Spindle between a motor's coupling and its angle sensor, up to 2,000 rpm, 400 a year. Distances run rearward from the motor's rear face.
- Coupling: bore 10, from 34 to 42, M4 set screw. The spindle enters it blind, when the encoder is pushed on.
- Two bearings 10x22x6, at 48.5 to 54.5 and 60 to 66, with a loose spacer between their inner rings; a spring loads them with 20 N. The rings must not creep or shift.
- Sensor hub: bore 8, from 69, 12 deep, with a flat 3.52 from the axis that runs only from 72 to the bore's floor at 81, and an M3 screw through its end.
- From 66.5 on, the sensor's fixed part leaves a 15 mm hole round the spindle.
- The coupling's screw and the sensor's flat must keep a fixed angle to each other.

A stepped pin of 46 mm, turned from bright bar. I choose 303: it cuts cleanly and doesn't rust in condensation, so the ground seat needs no coating.

A 13 mm collar, 3 wide, is the fixed point. The rear bearing stands against it on one side and the sensor's hub on the other, and it clears the 15 hole by 1 mm all round. Spacer and front bearing follow, and a circlip groove at 48.5 closes the row. The seat is ground to 10.01 for a press fit; ahead of it the pin drops to 9.98, so bearings and coupling slide on.

The tip tapers to 7 over 2 mm and finds the coupling by itself. Two flats, each 0.5 deep and 9 long, are milled in one holding, so screw and sensor keep their angle. The rear end is 7.98 with an M3 thread, and stops 1 mm short of the hub's floor, so the screw draws the hub onto the collar.

The part in FreeCAD (millimetres):

```python
"""Encoder shaft, along z; z = 0 is the motor's rear face, and rearward is -z."""

import math
import FreeCAD as App
import Part
from FreeCAD import Vector

PITCH = {2.5: 0.45, 3: 0.5, 4: 0.7, 5: 0.8, 6: 1, 8: 1.25, 12: 1.75}
TAP_DRILL = {2.5: 2.05, 3: 2.5, 4: 3.3, 5: 4.2, 6: 5, 8: 6.8, 12: 10.2}
RUN_OUT = 3  # pitches of drilled hole under a blind thread
STUB_FLAT = 0.5
CIRCLIPS = {40: (1.75, 37.5, 6, 4.4, 2.5, 5.6), 35: (1.5, 33, 5.6, 3.9, 2.5, 5), 30: (1.5, 28.6, 5, 3.5, 2, 4.2), 10: (1, 9.6, 3.3, 1.8, 1.5, 2.4)}  # DIN 471: thickness, groove, lug, back, hole, gap
GROOVE_PLAY = 0.1
SLIP = 0.02
SIDE_THREAD = 8
ENC_HUB_REAR = -68
ENC_BEARING, ENC_BEARING_AT, ENC_SPACER_L, ENC_SHOULDER_D = (10, 22, 6), -48.5, 5.5, 13  # 6900
ENC_BEARING_BACK = ENC_BEARING_AT - 2 * ENC_BEARING[2] - ENC_SPACER_L
COUPLING_L = 29
COUPLING_FRONT = -13
COUPLING_HUB = 8
KIT_BORE = 8
KIT_BORE_L = 12
KIT_HUB_AT = ENC_HUB_REAR - 1
ENC_SHAFT_TIP, ENC_SHAFT_END, ENC_SHAFT_TAPER, ENC_FLAT_L = COUPLING_FRONT - COUPLING_L + COUPLING_HUB, KIT_HUB_AT - KIT_BORE_L + 1, 2, 9
ENC_JOURNAL = ENC_BEARING[0] + 0.01  # m5, ground
ENC_SHAFT_FRONT = [(ENC_BEARING[0] - 1.5 * ENC_SHAFT_TAPER, ENC_SHAFT_TIP), (ENC_BEARING[0] - SLIP, ENC_SHAFT_TIP - ENC_SHAFT_TAPER), (ENC_BEARING[0] - SLIP, ENC_BEARING_AT + 0.8),
                   (ENC_JOURNAL, ENC_BEARING_AT + 0.3), (ENC_JOURNAL, ENC_BEARING_BACK), (ENC_SHOULDER_D, ENC_BEARING_BACK, 0.2)]
ENC_SHAFT_REAR = [(KIT_BORE - SLIP, ENC_SHAFT_END, 0.5), (KIT_BORE - SLIP, KIT_HUB_AT), (ENC_SHOULDER_D, KIT_HUB_AT, 0.2)]
ENC_FLATS = [(ENC_BEARING[0] / 2 - STUB_FLAT, ENC_SHAFT_TIP - ENC_FLAT_L), (KIT_BORE / 2 - STUB_FLAT, ENC_SHAFT_END)]


def chamfered(rows):
    """The corners (diameter, z) of a closed turned profile, with its chamfers cut."""
    out = []
    for before, row, after in zip([rows[-1], *rows], rows, [*rows[1:], rows[0]]):
        if len(row) == 2:
            out.append(row)
            continue
        for other in (before, after):
            dr, dz = (other[0] - row[0]) / 2, other[1] - row[1]
            out.append((row[0] + 2 * row[2] * dr / math.hypot(dr, dz), row[1] + row[2] * dz / math.hypot(dr, dz)))
    return out


def profile(rows):
    """Half section for a revolve about z."""
    points = [Vector(d / 2, 0, z) for d, z in chamfered(rows)]
    return Part.Face(Part.makePolygon(points + points[:1]))


def drill_depth(d, thread):
    return thread + RUN_OUT * PITCH[d]


def tapped(d, thread):
    """A blind tapped hole into -z: the thread at its major diameter, then the tap drill with its point."""
    core, deep = TAP_DRILL[d], drill_depth(d, thread)
    section = profile([(0, 0), (d, 0), (d, -thread), (core, -thread), (core, -deep), (0, -deep - 0.3 * core)])
    return section.revolve(Vector(0, 0, 0), Vector(0, 0, 1), 360)


def groove(size, face, way):
    """The section of a DIN 471 groove beside the face that its circlip holds."""
    t, floor = CIRCLIPS[size][:2]
    far = face + way * (t + GROOVE_PLAY)
    return profile([(floor, face), (size + 1, face), (size + 1, far), (floor, far)])


section = profile([(0, ENC_SHAFT_TIP), *ENC_SHAFT_FRONT, *ENC_SHAFT_REAR[::-1], (0, ENC_SHAFT_END)])
shaft = section.revolve(Vector(0, 0, 0), Vector(0, 0, 1), 360)
shaft = shaft.cut(groove(ENC_BEARING[0], ENC_BEARING_AT, 1).revolve(Vector(0, 0, 0), Vector(0, 0, 1), 360))
for face, z in ENC_FLATS:
    shaft = shaft.cut(Part.makeBox(ENC_SHOULDER_D, ENC_SHOULDER_D, ENC_FLAT_L, Vector(face, -ENC_SHOULDER_D / 2, z)))
hole = tapped(3, SIDE_THREAD)
hole.Placement = App.Placement(Vector(0, 0, ENC_SHAFT_END), App.Rotation(Vector(1, 0, 0), 180))
shaft = shaft.cut(hole)

result = shaft
Part.show(result)
```
